- Outermost member of one rail in a telescopic mast that goes down manholes. Three rails make the mast.
- Outside: it runs between steel rollers, is clamped near its lower end in a 35 mm bore, and is welded to stainless cross plates.
- Inside: a 30 mm tube slides on bronze sleeves turned to suit. They need 0.75 mm of bronze a side, plus 0.25 mm for play and solder.
- Top: a cap covers the last 32 mm, held by an M6 cross bolt 14 mm below the end.
- Travel: 1,320 mm down, until the cap's rim lands on a stop. At the top of that travel, the stop is 716 mm above this part's lower end.
- Load: 255 N at the cross bolt when the mast rests on its stops.
- Sewer water and grit.
- 15 a year.

Both surfaces are running surfaces, so I buy drawn precision tube and only saw and drill it. Stainless 304 stands sewer water and steel rollers, and welds to the cross plates.

The clamp sets 35 mm outside. The sliding tube and its bronze need 30 + 2 × (0.75 + 0.25) = 32 mm inside. That leaves a 1.5 mm wall; a 2 mm wall would halve the room for bronze and play.

The length follows from the stop: 716 + 1,320 + 32 = 2,068 mm.

The only feature is a 6.6 mm hole through both walls, 14 mm below the top. There 255 N on an M6 bolt bears 255 / (2 × 6 × 1.5) = 14 MPa, so the thin wall needs no sleeve. The hole is drilled in a jig, square to the axis, so that it meets the cap's thread.

The model, in build123d:

```python
"""Outer tube."""

from build123d import *

SOUTH = (0, -1, 0)
CLEAR = {3: 3.4, 4: 4.5, 5: 5.5, 6: 6.6, 8: 9, 10: 11}  # ISO 273 medium
LEAD_IN = 0.5
DOWEL_D, DOWEL_DEEP = 4, 8  # ISO 2338 pins; this tube has none
STACK_TOP = 880
TUBES = (35, 30, 25, 20)
TUBE_WALL = 1.5
INNER_WALL = 3
TUBE_L = (2068, 2057, 2055, 2050)
YOKE_T = 30
YOKE_GAP = 2
YOKE_SEAT = 10
YOKE_LOW = [STACK_TOP - YOKE_T - k * (YOKE_T + YOKE_GAP) for k in range(4)]
WIPER_SEAT = 5
BOSS_H = (YOKE_GAP, YOKE_GAP, 0)
TUBE_LOW = [low - boss + WIPER_SEAT for low, boss in zip(YOKE_LOW, BOSS_H)] + [YOKE_LOW[3] + YOKE_SEAT]
LANDING_Z = TUBE_LOW[3] + TUBE_L[3] + DOWEL_D / 2
TUBE_BOLT = 14


def half(*points):
    """Half section about Z through (radius, z); a third number chamfers that corner."""
    path = []
    for before, point, after in zip(points[-1:] + points[:-1], points, points[1:] + points[:1]):
        here = Vector(point[0], 0, point[1])
        path += [here + (Vector(p[0], 0, p[1]) - here).normalized() * point[2] for p in (before, after)] if len(point) > 2 else [here]
    return Face(Wire.make_polygon(path))


def ring(bore, d, low, high, edge=0):
    """Half section of a plain ring or disc."""
    broken = (edge,) if edge else ()
    inner = broken if bore else ()
    return half((bore / 2, low, *inner), (d / 2, low, *broken), (d / 2, high, *broken), (bore / 2, high, *inner))


def drill(places, along, d, depth, tap=0, blind=False, ream=False, bore=None, flat=False, sink=False):
    """Holes from each place. tap: the pitch; blind holes end in the drill's point unless flat; bore: (diameter, depth) of a counterbore; sink breaks the mouth's edge."""
    wall = [(bore[0] / 2, 0), (bore[0] / 2, bore[1]), (d / 2, bore[1])] if bore else [(d / 2 + LEAD_IN, 0), (d / 2, LEAD_IN)] if ream or sink else [(d / 2, 0)]
    wall.append((d / 2, depth))
    if blind and tap:
        wall += [((d - tap) / 2, depth), ((d - tap) / 2, depth + 3 * tap)]
    r, z = wall[-1]
    tool = Solid.revolve(half((0, 0), *wall, (0, z + (0.6 * r if blind and not flat else 0))), 360, Axis.Z)
    add([Plane(place, z_dir=along) * tool for place in places], mode=Mode.SUBTRACT)


def dowelled(places, along, depth=DOWEL_DEEP + 1, blind=True, d=DOWEL_D):
    drill(places, along, d, depth, ream=True, blind=blind)


stage = 0

with BuildPart() as tube:
    revolve(ring(TUBES[stage] - 2 * (INNER_WALL if stage == 3 else TUBE_WALL), TUBES[stage], 0, TUBE_L[stage]), Axis.Z)
    if not stage:
        drill([(0, TUBES[0] / 2, TUBE_L[0] - TUBE_BOLT)], SOUTH, CLEAR[6], TUBES[0])
    if stage == 2:
        dowelled([(0, TUBES[2] / 2, LANDING_Z - TUBE_LOW[2])], SOUTH, TUBES[2], blind=False)

result = tube.part
```
